When the pool robot is lifted out, the water in its hull must run off through the belly. In use the same openings have to stay shut, since the pump holds the hull at up to 4.5 kPa below the water outside. This part does both by itself.

It lies against the flat ceiling of a recess in the belly's underside, 38 mm long and 52 mm wide. From the recess's middle, x forward: three slots, each 18 mm long and 10 mm wide, are centred at x -4 and at y -14, 0 and 14. Two 2.9 mm screws with 5.5 mm heads go up into the hull at x 12, y ±15.

Chlorinated water, sand and sun, for years. Two a robot, 40,000 a year.

A plain rubber sheet can be valve and hinge in one. Outside pressure lays it on the slots; the weight of water inside pushes it open. EPDM stays soft in chlorinated water and sun, and a flat shape can be die cut, so no mould is needed.

It measures 36 x 50 mm with 3 mm corners, 1 mm clear of the recess all round so that it can't jam. It overlaps the slots by 5 mm at the rear and 6 mm at the sides, enough to seal over a little sand.

Two 3.4 mm holes take the screws at the front. The rubber bends between them and the slots, and the rear edge drops.

At 1.5 mm thick it bends easily along that line, yet spans the 10 mm slots without being sucked in: 4.5 kPa stresses it by only about 0.15 MPa.

CAD program (build123d, mm):

```python
"""Drain flap."""

from itertools import accumulate
from build123d import *

DRAIN_X = 92
DRAIN_Y = 72
DRAIN_L = 36
DRAIN_W = 50
FLAP_T = 1.5


def outline(*runs, steps=None):
    """A closed sketch. A point is a corner, a list of points a smooth curve, and a list of three an arc; lines join them. The sections of a loft share their curve's steps."""
    edges, ends = [], []
    for run in runs:
        points = [Vector(p) for p in (run if isinstance(run, list) else [run])]
        if len(points) > 1:
            edges.append(Edge.make_three_point_arc(*points) if len(points) == 3 else Edge.make_spline(points, parameters=steps and [0, *accumulate(steps)]))
        ends.append((points[0], points[-1]))
    edges += [Edge.make_line(a[1], b[0]) for a, b in zip(ends, ends[1:] + ends[:1]) if (a[1] - b[0]).length > 1e-6]
    face = Face(Wire.combine(edges)[0])
    return face if face.normal_at().Z > 0 else -face


def rounded(points, radius):
    face = outline(*points)
    return face.fillet_2d(radius, face.vertices())


def oblong(length, width, radius=0, at=(0, 0)):
    corners = [(at[0] + i * length / 2, at[1] + j * width / 2) for i, j in ((-1, -1), (1, -1), (1, 1), (-1, 1))]
    return rounded(corners, radius) if radius else outline(*corners)


DRAIN_SCREWS = [(DRAIN_X + DRAIN_L / 2 - 6, s * DRAIN_Y + k * 15) for s in (-1, 1) for k in (-1, 1)]


def flap_outline():
    return oblong(DRAIN_L, DRAIN_W, 3).cut(*[Face(Wire.make_circle(1.7)).moved(Pos(x - DRAIN_X, y - DRAIN_Y)) for x, y in DRAIN_SCREWS[2:]])


with BuildPart() as flap:
    extrude(flap_outline(), amount=FLAP_T, dir=(0, 0, 1))

result = flap.part
```
